- Holds a walking robot's battery and lets it be changed in the field by hand.
- Origin: middle of the bay's front stop, on the floor plate; the bay opens towards −x, y is left.
- The bay is 30 mm high between two plates. Rails 9 mm high leave a lane 53.6 mm wide. The plates' rear edge is at x = −154.
- Pack: 145 × 49 × 26 mm, 400 g. Two 3.5 mm leads leave its rear end at y = −13.5, one above the other, 11.4 and 18.6 mm above the floor. They turn right to a socket at y = −33.5.
- A 4 mm foam pad, squeezed to 3 mm, takes up the pack's length.
- A tongue of the upper plate has a 3.4 mm hole at (−157.5, 8.5) for an M3 thumb screw that goes 6 mm below the plate.
- Fingers may be gloved. Dust, dry weather. Five a year.

Height is the tight dimension: the pack leaves only 4 mm of the bay. The drawer slides on the floor plate, which carries the weight, so its own floor can be 1.2 mm. The pack's top then lies 2.8 mm under the upper plate.

I print it in ASA, standing on its floor. The body is 53 mm wide with 1.6 mm sides, which leaves 49.8 mm for the pack. The sides drop to 12 mm along the middle and rise to the end walls, which hold the pack lengthwise. The rear wall is 3 mm, because the pad presses the pack against it.

An 8 mm notch, open at the top, lets the leads out with their plug on. Beside it is a ring to pull by. A large finger in a glove is about 25 mm thick, so the ring's hole is 28 mm, inside a 3.5 mm rim; an 18 mm hole would be 7 mm too small for that finger. The hole's middle lies at x = −180, which keeps its edge 4 mm clear of the thumb screw's boss. A full-height boss under the plate's hole holds an M3 insert for the thumb screw. The front corners are chamfered 1 mm to find the lane.

The part in build123d (millimetres):

```python
"""Battery drawer. It slides on z = 0. The pad presses the pack against the rear wall. The brief's origin lies at x = 42, y = 3.5 here."""

from collections import namedtuple
from build123d import *

Servo = namedtuple("Servo", "head tail width depth flange core row holes screw horn circle span hub bolts label")
SMALL = Servo(13.1, 37.5, 35.6, 35.5, 30, 23.6, 30, (2, -14, -30), 2, 22, 16, 41, 8, (34.5, 8.5), (21, 14))  # Dynamixel MX-28
INSERT_D = 4
INSERT_HOLE = 7
PLATE_T, DECK = 2, SMALL.flange / 2 + 2
BATTERY = (145, 49, 26)
BATTERY_X = -35.5
BATTERY_Y = 3.5
PAD_GAP = 3
DRAWER_W = 53
DRAWER_FLOOR = 1.2
DRAWER_SIDE = 1.6
DRAWER_ENDS = (3, 2)
DRAWER_REAR, DRAWER_FRONT = BATTERY_X - BATTERY[0] / 2 - DRAWER_ENDS[0], BATTERY_X + BATTERY[0] / 2 + PAD_GAP + DRAWER_ENDS[1]
LATCH_AT, PULL_X, PULL_HOLE, PULL_T, LEAD_NOTCH_Y = (-115.5, 12), -138, 28, 4, -10  # thumb screw, finger ring and way for the leads
FROM_X = (Align.MIN, Align.CENTER)
FLOOR, CEILING = PLATE_T - DECK, DECK - PLATE_T
DRAWER_H = CEILING - FLOOR - 0.2

rear, front, side = DRAWER_REAR, DRAWER_FRONT, 12
with BuildPart() as drawer:
    with BuildSketch(Plane.XZ.offset(-BATTERY_Y - DRAWER_W / 2)):
        Polygon((rear, 0), (front, 0), (front, DRAWER_H - 2), (front - 6, DRAWER_H - 2), (front - 30, side), (rear + 30, side), (rear + 6, DRAWER_H), (rear, DRAWER_H), align=None)
    extrude(amount=DRAWER_W)
    chamfer(drawer.edges().filter_by(Axis.Z).group_by(Axis.X)[-1], 1)  # lead-in
    with Locations((rear + DRAWER_ENDS[0], BATTERY_Y, DRAWER_FLOOR)):
        Box(BATTERY[0] + PAD_GAP, DRAWER_W - 2 * DRAWER_SIDE, DRAWER_H, align=(Align.MIN, Align.CENTER, Align.MIN), mode=Mode.SUBTRACT)
    with BuildSketch(Plane.YZ.offset(rear)):
        with Locations((LEAD_NOTCH_Y, DRAWER_H)):
            SlotOverall(48, 8, rotation=90)
    extrude(amount=DRAWER_ENDS[0], mode=Mode.SUBTRACT)
    with BuildSketch():  # finger ring
        with Locations((PULL_X, LATCH_AT[1])):
            Circle(PULL_HOLE / 2 + 3.5)
            Rectangle(rear - PULL_X, PULL_HOLE + 7, align=FROM_X)
            Circle(PULL_HOLE / 2, mode=Mode.SUBTRACT)
    extrude(amount=PULL_T)
    with BuildSketch():  # boss for the thumb screw
        with Locations(LATCH_AT):
            Circle(4.5)
            Rectangle(rear - LATCH_AT[0], 9, align=FROM_X)
    extrude(amount=DRAWER_H)
    with Locations((*LATCH_AT, DRAWER_H)):
        Hole(INSERT_D / 2, INSERT_HOLE)

result = drawer.part
```
